An unmanned aeroplane needs a tank for at least 12 litres of petrol, in a closed bay of its pod.

- The bay is 442 mm long, 228 mm wide and 184 mm high under the leads that cross it below the wing. Ahead of the wing it is about 240 mm high at the middle. Leave 10 mm on the port side for a hose.
- At the rear a stop stands 9 mm into the bay. At the front a 10 mm foam pad should be squeezed by about 3 mm. Both are 110 mm wide and 50 high, centred 71 mm above the floor.
- Two 20 mm straps pass over the tank, 107 and 227 mm behind its front.
- A rubber bung, 28 mm across when free, carries all pipes and needs a 25 mm hole in the top. The wing covers everything more than 110 mm behind the front, so the bung must lie ahead of that.
- Fuel weighs 10 kg: 370 N downward at 3.8 g, 200 N forward in a 2 g stop.
- It must not leak after years of shaking.
- 40 a year.

A seamless tank has no joint to shake open, and rotational moulding makes one from a cheap two-part tool. Blow moulding would need a dearer tool than 40 a year can repay. HDPE stands up to petrol, though a little vapour passes through it over time.

The bay less the stop and the squeezed pad leaves 442 - 9 - 7 = 426 mm of length, of which the tank takes 416 mm. The width is 196 mm, so 16 mm stays free on each side for the hose. At 178 mm high with 3 mm walls it holds about 12.8 litres.

The tank needs room to swell, for petrol makes HDPE grow by about 2%. At 426 mm long and 182 mm high it would jam: it would grow by 8.5 mm in length, where the foam has only 7 mm, and by 3.6 mm in height, where 2 mm would be free. At 416 and 178 mm it grows by 8.3 and 3.6 mm, and has 17 and 6 mm.

The tank's back lies on the stop, so all the spare length is at the front. The pad's designer is asked for a pad 20 mm thick instead of 10. It is still squeezed by 3 mm at first, and the swollen tank presses it to just under 9 mm. The straps and the bung keep their places in the bay, which are 10 mm nearer the front of this shorter tank: the straps cross it 97 and 217 mm behind its front.

The tool parts at mid-height, and 1.5 degrees of draft lets both halves come off. Upright corners have a 34 mm radius, and top and bottom edges 26 mm. Powder melts evenly over these, and the straps lie on them without cutting in. The bung's hole is drilled afterwards, 42 mm behind the front, just clear of the rounded edge.

The part in build123d (millimetres):

```python
"""Fuel tank. The origin is its middle; y runs aft and z up.

TANK_Y and BUNG_Y place the tank's middle and its bung along the aeroplane; only their difference counts here.
"""

from build123d import *

TANK = (196, 416, 178)  # leaves room to swell by 2% in petrol
TANK_Y = 41  # its back lies on the stop
TANK_R = 26
TANK_WALL = 3
BUNG_Y = -125
BUNG_D = 25
CUT = Mode.SUBTRACT
Z = Vector(0, 0, 1)


def rod(start, way, d, length, mode=Mode.ADD):
    """A round boss, or with CUT a bore, in the current part."""
    add(Solid.make_cylinder(d / 2, length, Plane(start, z_dir=way)), mode=mode)


TANK_DRAFT = 1.5


def tank_body(inset=0.0):
    """The tank about its parting plane."""
    with BuildPart() as body:
        with BuildSketch():
            RectangleRounded(TANK[0] - 2 * inset, TANK[1] - 2 * inset, TANK_R + 8 - inset)
        extrude(amount=TANK[2] / 2 - inset, both=True, taper=TANK_DRAFT)
        fillet([e for e in body.edges() if abs(e.center().Z) > TANK[2] / 3], TANK_R - inset)
    return body.part


with BuildPart() as tank:
    add(tank_body())
    add(tank_body(TANK_WALL), mode=CUT)
    rod((0, BUNG_Y - TANK_Y, TANK[2] / 2), -Z, BUNG_D, 2 * TANK_WALL, CUT)

result = tank.part
```
